This piece is the upper ear of a front wheel's knuckle, and the tie rod turns the wheel by it. One goes on each side of the sweeper: 120 a year.

Take the kingpin's axis as zero, x toward the wheel, y to the rear. The kingpin is 16 mm and must sit without play. At x = 30 an upright plate 56 mm wide, centred on the axis, carries the wheel's axle. The tie rod's ball joint sits on top at x = −50, y = 150, with a 14 mm high ball and an M10 bolt from above, 25 mm long. The tyre turns with the knuckle; its inner side bulges to x = −35.

Turning a standing wheel puts up to 1,220 N into the joint, 46° off the x direction. If the outer wheel jams at full lock, the drive can put 3,900 N into it, 29° off. Expect road dirt and salt.

The ear and the lever lie in one plane, so I make them one 12 mm plate of S235, cut by laser, welded to the upright plate and powder coated. Turned over, the same piece fits the other side.

The kingpin's hole is drawn at the pin's own 16 mm: at 16.04 mm the pin would have 0.04 mm of play where it should have none. The laser cuts the hole at 15 mm, which leaves metal to clean up. After welding and coating it is drilled to 15.75 mm and reamed, to a push fit no more than 0.01 mm over its own pin. That leaves its wall bare, so it is greased against the salt before the pin goes in. The tie rod's hole is tapped M10; the bolt reaches 11 mm into it below the ball.

The lever first steps inward and then runs back about 26 mm wide, which leaves roughly 4 mm to the tyre's bulge. Its weakest section is just behind the step, 85 mm from the joint, with a modulus of 12 × 26.4² / 6 = 1,390 mm³. Turning a standing wheel bends it with up to 75 N m, or 54 MPa. The ball's centre lies 13 mm above the plate's middle, so the force along the lever, 1,220 × sin 46° = 878 N, also bends it flatwise, where its modulus is 26.4 × 12² / 6 = 634 mm³: 878 × 13 / 634 = 18 MPa. With 3 MPa of plain pull or push, that makes 75 MPa.

The jammed wheel pushes at a slant, on a 72 mm lever: 3,900 × 72 / 1,390 = 202 MPa. Its 1,890 N along the lever add 39 MPa flatwise and 6 MPa of plain pull or push. That makes 247 MPa, past the yield point of 235: as drawn, the lever can stay bent after a jam. The tyre leaves little room for more width, so I ask for the drive's torque to be limited near full lock, to what puts 3,000 N into the joint; the lever then sees 190 MPa.

CAD program (FreeCAD, mm):

```python
"""Steering arm."""

import math

import FreeCAD as App
import Part
from FreeCAD import Vector

KINGPIN_X = 355
EAR_T = 12
WEB_X = 385
TIE_OUTER = (305, 150)
STEERING_ARM = [(WEB_X - KINGPIN_X, -28), (WEB_X - KINGPIN_X, 28), (-12, 28, 10), (-41, 56, 20), (-37, 164, 12), (-64, 164, 12), (-68, 36, 30), (-22, -22, 18)]


def rounded(corners, radius=0):
    """The face inside an outline; radius is for the corners that name none."""
    points = [Vector(c[0], c[1], 0) for c in corners]
    bends = []  # each corner's points: one if sharp, or the start, middle and end of its arc
    for i, p in enumerate(points):
        r = corners[i][2] if len(corners[i]) > 2 else radius
        if r == 0:
            bends.append([p])
            continue
        u = (points[i - 1] - p).normalize()
        v = (points[(i + 1) % len(points)] - p).normalize()
        half = u.getAngle(v) / 2
        setback = r / math.tan(half)
        middle = p + (u + v).normalize() * (r / math.sin(half) - r)
        bends.append([p + u * setback, middle, p + v * setback])
    edges = []
    for i, bend in enumerate(bends):
        edges.append(Part.LineSegment(bends[i - 1][-1], bend[0]).toShape())
        if len(bend) == 3:
            edges.append(Part.Arc(*bend).toShape())
    return Part.Face(Part.Wire(edges))


thickness = EAR_T
# The kingpin's hole has its finished size: cut it at 15, and ream it to its own pin after welding and coating.
holes = [(16, [(0, 0)]), (10, [(TIE_OUTER[0] - KINGPIN_X, TIE_OUTER[1])])]

part = rounded(STEERING_ARM).extrude(Vector(0, 0, thickness))
for diameter, places in holes:
    for x, y in places:
        part = part.cut(Part.makeCylinder(diameter / 2, thickness, Vector(x, y, 0)))

result = part
Part.show(result)
```
